- Mount for a camera inside a tubular pod on a robot's head. Camera and mount go in together from the front, and come out the same way for repair.
- Datum: the pod's inside floor, at its open front end.
- Camera: up to 0.4 kg, 40 mm wide. Its underside must lie 10 mm above the floor. Two M3 threads, 5.5 mm deep, on its centre line at 30 and 55 mm from the front.
- Pod floor: flat for 24 mm to each side of the centre line, then curving up. Two countersunk M3 screws come up through it at 43 and 73 mm.
- The pod tilts from 30° down to straight up, so the camera must not shift.
- Indoors, closed from dust.
- 240 a year.

The camera needs a firm table 10 mm above the floor, with room for screw heads beneath. A shallow channel gives both: 1.9 mm aluminium sheet, laser-cut and bent twice.

It is 40 mm wide, so its flanges stand on the flat of the floor, 4 mm short of where it curves up. It is 59 mm long, which covers all four screw places. Under the table 8.1 mm stay free, enough for the 3 mm heads of the camera's screws. An M3 × 6 then reaches 4.1 mm into the camera.

The floor screws need threads that can't be reached once the sled is inside. Two 4.2 mm holes therefore take clinch standoffs, as long as the channel is high. The screws draw these and the flanges down together, so the sled cannot rock when the pod tilts.

The part in FreeCAD (millimetres):

```python
"""Sled. A channel whose flanges and standoffs stand on the pod's floor. It goes in from the front with its camera. The origin lies 40 above that floor and 85 behind the pod's open front end, which looks to -y; z is up."""

import FreeCAD as App
import Part
from FreeCAD import Vector

THIN = 1.9
POD_H = 86
POD_WALL = 3
SLED_Z = -30
CAMERA_SCREWS = (-55, -30)
SLED_W, SLED_R, SLED_FEET_Y = 40, 2, (-42, -12)

front, back, floor, half = CAMERA_SCREWS[0] - 8, SLED_FEET_Y[1] + 8, POD_WALL - POD_H / 2, SLED_W / 2


def rounded_block(half_width, top, radius):
    """Block from the floor up to the top, with its two long upper edges rounded."""
    block = Part.makeBox(2 * half_width, back - front, top - floor, Vector(-half_width, front, floor))
    edges = [e for e in block.Edges
             if abs(e.CenterOfMass.z - top) < 1e-4 and abs(abs(e.CenterOfMass.x) - half_width) < 1e-4]
    return block.makeFillet(radius, edges)


def hole(y, radius):
    return Part.makeCylinder(radius, THIN, Vector(0, y, SLED_Z - THIN))


sled = rounded_block(half, SLED_Z, SLED_R + THIN).cut(rounded_block(half - THIN, SLED_Z - THIN, SLED_R))
for y in CAMERA_SCREWS:
    sled = sled.cut(hole(y, 1.7))
for y in SLED_FEET_Y:
    sled = sled.cut(hole(y, 2.1))  # for clinch standoffs

result = sled
Part.show(result)
```
